Each arm of our small quadcopter needs a guard that meets a flat wall before the propeller does: four per aircraft, 800,000 a year.

Measure from the rotor's axis along the arm, and up from the floor. The propeller sweeps a radius of 35 mm between heights 28 and 34.5. Walls come from 40 degrees on one side of the arm's line to 50 on the other. Stay within 55 mm of the axis.

The arm ends at 7 mm. Two sockets enter it at heights 19.7 to 22.2, each from 3.75 to 5.25 mm off the centreline, and reach in to 2.6 mm from the axis. From 5 mm outward they are open to the side. Inside, toward the centreline, a ledge faces the rotor at 4.7 mm. A round lip, 6.3 mm across, stands 1.15 out of the end at height 21.7. Part of it belongs to each body shell, and the guard should keep the two together. A lamp 6.2 mm across projects through it to 13.2.

A bump is 5.5 N. Service staff must get the guard off by hand.

The guard must bend, snap in and come out again, so it is one polypropylene moulding.

The bumper is an arc of 47.5 mm radius and 1.9 wide, spanning 19 degrees each way. For a wall at 50 degrees, the worst case, it reaches 47.5 x cos 31° + 0.95 = 41.7 mm, 6.7 beyond the propeller's sweep. Two rails 2 mm wide carry it. They pass under the blades, 3.5 mm high, and climb to a height of 31.8 outside them, where they taper to the bumper's 1.5. One slanted brace, nearly as wide, lies between.

The bump sets their size. At a wall at 50 degrees, 5.5 x sin 50° = 4.2 N of it acts across the arm. Each rail takes about half, and bends in an S over the 20 mm from ring to brace: 2.1 x 10 = 21 N mm. On rails 1.1 mm wide and 2.4 high, with 2.4 x 1.1² / 6 = 0.48 mm³, that makes 43 MPa. Polypropylene yields near 30, so they would fold, and the propeller could reach the wall. With 3.5 x 2² / 6 = 2.33 mm³ it is 9 MPa. Beyond the brace, 2.1 x 8.5 = 18 N mm on a taper 1.4 mm thick makes 19.

The bumper also stands 10 mm above the rails. The 3.5 N along the arm tilts them, with 3.5 x 10 / 2 = 18 N mm each. The 4.2 N across it twists the pair, which lies 8.8 mm apart: 4.2 x 10 / 8.8 x 10 = 48 N mm each. Together that is 66 on 2 x 3.5² / 6 = 4.1 mm³, or 16 MPa, and 25 in all. The margin is thin, and the sockets keep the prongs smaller than the rails: 1.4 mm wide and 2.5 high at the ring. That leaves 2.5 x 1.4² / 6 = 0.82 mm³ sideways and 1.4 x 2.5² / 6 = 1.46 upright. A prong that took these moments alone would see 21 / 0.82 + 66 / 1.46 = 71 MPa, and fold. The ring and the arm's end must take more than half of them, which no sum here shows, so a 5.5 N bump still has to be tested. The wider rails and brace add about 0.3 g to a guard.

At the root, two prongs hook 0.35 mm behind the ledges. Squeezing the rails spreads the prongs and frees them. Each prong must turn by 0.35 / 3.1 = 0.11. With a modulus of 1400 MPa and 3.5 x 2³ / 12 = 2.33 mm⁴, that takes about 32 x 1400 x 2.33 x 0.11 / 20² = 29 N halfway to the brace, which finger and thumb can give. It strains the rails by about 3%, which polypropylene bears for a moment, and they have 0.6 mm of room beside the lamp for it. Service staff still have to try it. A ring 1.1 mm thick, with a 6.4 mm bore, passes over the lamp and onto the lip, where it holds both shells together. Its bore lies 0.75 mm above the prongs' middle, so the guard fits only one way up. A slide between the prongs forms that bore.

The part in CadQuery (millimetres):

```python
"""Guard."""

import math
import cadquery as cq

SEAM = 21  # where the shells part
PLAY = 0.1  # on each side of a moulded slip fit
TIP_U = 7
HUB_TOP = 36
ROOT_U = TIP_U + 0.05  # ring and rails stand clear of the arm's end
RAIL_W, RAIL_EDGE = 2, 0.3  # with their height of 3.5, the rails bear a bump of 5.5 N from the side
RAIL_PLAN = [(ROOT_U, 4.85), (18, 4.4), (28, 3.4), (34, 2.9), (38, 2.75), (41, 3.15), (43, 4.05), (45, 5.65)]  # u, v of a rail's middle
RAIL_SIDE = [(ROOT_U, 22.6, 19.1), (18, 22.6, 19.1), (28, 23.3, 19.8), (34, 24.6, 21.1), (38, 26.9, 24), (41, 29.9, 27.6), (43, 31.3, 29.7), (45, 31.8, 30.3)]  # u, top, bottom
BUMPER_R, BUMPER_W, BUMPER_HALF_ANGLE = 47.5, 1.9, 19
BRACE_U = (26.2, 30)
ARCH_T, ARCH_TOP = 1.1, 25.7
ARCH_BOTTOM, LIP_D = 17.3, 6.3  # the arch closes to a ring, which holds a lip of each shell
PRONG_V, PRONG_END_U, CATCH_U, BARB = (3.8, 4.9), 3.1, 4.7, 0.35
PRONG_Z = (19.7, 22.2)  # as high as the sockets; the rails are higher
FLANK_U = 5  # the guard's shoulders fill the head's flanks from here
LAMP_Z = 21.7


def in_order(edges):
    """Sorted by place, so that a blend along them always starts at the same one."""
    return sorted(edges, key=lambda edge: [round(v, 2) for v in edge.positionAt(0.5).toTuple()])


def rail_line(share):
    """u and z along the guard, from the rails' underside (share = 0) to their top (1)."""
    return [(u, bottom + (top - bottom) * share) for u, top, bottom in RAIL_SIDE]


def bumper_outline():
    """The bumper in plan: an arc with round ends."""
    a, half = math.radians(BUMPER_HALF_ANGLE), BUMPER_W / 2
    near, far = BUMPER_R - half, BUMPER_R + half
    polar = lambda r, angle: (r * math.cos(angle), r * math.sin(angle))
    end_u = BUMPER_R * math.cos(a) - half * math.sin(a)
    end_v = BUMPER_R * math.sin(a) + half * math.cos(a)
    return (
        cq.Workplane("XY")
        .moveTo(*polar(far, -a))
        .threePointArc((far, 0), polar(far, a))
        .threePointArc((end_u, end_v), polar(near, a))
        .threePointArc((near, 0), polar(near, -a))
        .threePointArc((end_u, -end_v), polar(far, -a))
        .wire()
        .val()
    )


def make_guard():
    reach, (inner, outer), root, catch = BUMPER_R + BUMPER_W, PRONG_V, ROOT_U, CATCH_U - 1.5 * PLAY
    bottom, top = PRONG_Z
    on_bumper = lambda v, r: (math.sqrt(r * r - v * v), v)

    upper, lower = rail_line(1), rail_line(0)
    level_ends = [(1, 0), (1, 0)]
    side = (
        cq.Workplane("XZ")
        .spline(upper, tangents=level_ends)
        .lineTo(reach, upper[-1][1])
        .lineTo(reach, lower[-1][1])
        .lineTo(*lower[-1])
        .moveTo(*upper[0])
        .lineTo(0, upper[0][1])
        .lineTo(0, lower[0][1])
        .lineTo(*lower[0])
        .spline(lower, tangents=level_ends)
        .wire()
        .extrude(reach, both=True)
    )

    # one rail, which spreads into the bumper
    inside = [(u, v - RAIL_W / 2) for u, v in RAIL_PLAN[:-1]] + [(45.2, 4.3), on_bumper(4.6, BUMPER_R)]
    outside = [(u, v + RAIL_W / 2) for u, v in RAIL_PLAN[:-2]] + [(43, 5.4), (44.7, 7.8), on_bumper(12, BUMPER_R - 0.7)]
    rail = (
        cq.Workplane("XY")
        .spline(inside)
        .lineTo(*outside[-1])
        .moveTo(*inside[0])
        .lineTo(*outside[0])
        .spline(outside)
        .wire()
        .val()
    )
    ends = [(BRACE_U[0], -3.1), (BRACE_U[1], 2.8)]
    brace = [(u + way * RAIL_W * 0.55, v) for (u, v), way in zip(ends + ends[::-1], (1, 1, -1, -1))]

    # everything around and between the rails, the bumper and the brace is cut away
    gaps = (
        cq.Sketch()
        .rect(4 * reach, 4 * reach)
        .face(rail, mode="s")
        .face(rail.mirror("XZ"), mode="s")
        .face(bumper_outline(), mode="s")
        .face(cq.Workplane("XY").polyline(brace).close().val(), mode="s")
    )
    guard = side.cut(cq.Workplane("XY", origin=(0, 0, SEAM - 5)).placeSketch(gaps).extrude(HUB_TOP))
    rims = guard.edges("not(|Z or |Y)").vals()
    guard = guard.newObject(in_order(rims)).fillet(RAIL_EDGE)

    # shoulders and barbed prongs; squeezing the rails spreads them and lets go
    prongs = (
        cq.Workplane("XY", origin=(0, 0, bottom))
        .polyline([
            (PRONG_END_U, inner + 0.1), (catch - 0.3, inner - BARB - 0.05), (catch, inner - BARB - 0.05), (catch, inner), (root, inner), (root, outer),
            (root + ARCH_T, outer), (FLANK_U + 2 * PLAY, outer + 0.9), (FLANK_U + 2 * PLAY, outer - PLAY), (PRONG_END_U, outer - BARB),
        ])
        .close()
        .extrude(top - bottom)
    )

    # the ring joins the rails, which are the prongs' spring, and lets the guard on only one way up
    ring = (
        cq.Workplane("YZ", origin=(root, 0, 0))
        .moveTo(outer, top)
        .threePointArc((0, ARCH_TOP), (-outer, top))
        .lineTo(-outer, bottom)
        .threePointArc((0, ARCH_BOTTOM), (outer, bottom))
        .close()
        .moveTo(0, LAMP_Z)
        .circle((LIP_D + PLAY) / 2)
        .extrude(ARCH_T)
    )
    return guard.union(prongs).union(prongs.mirror("XZ")).union(ring)


result = make_guard()
```
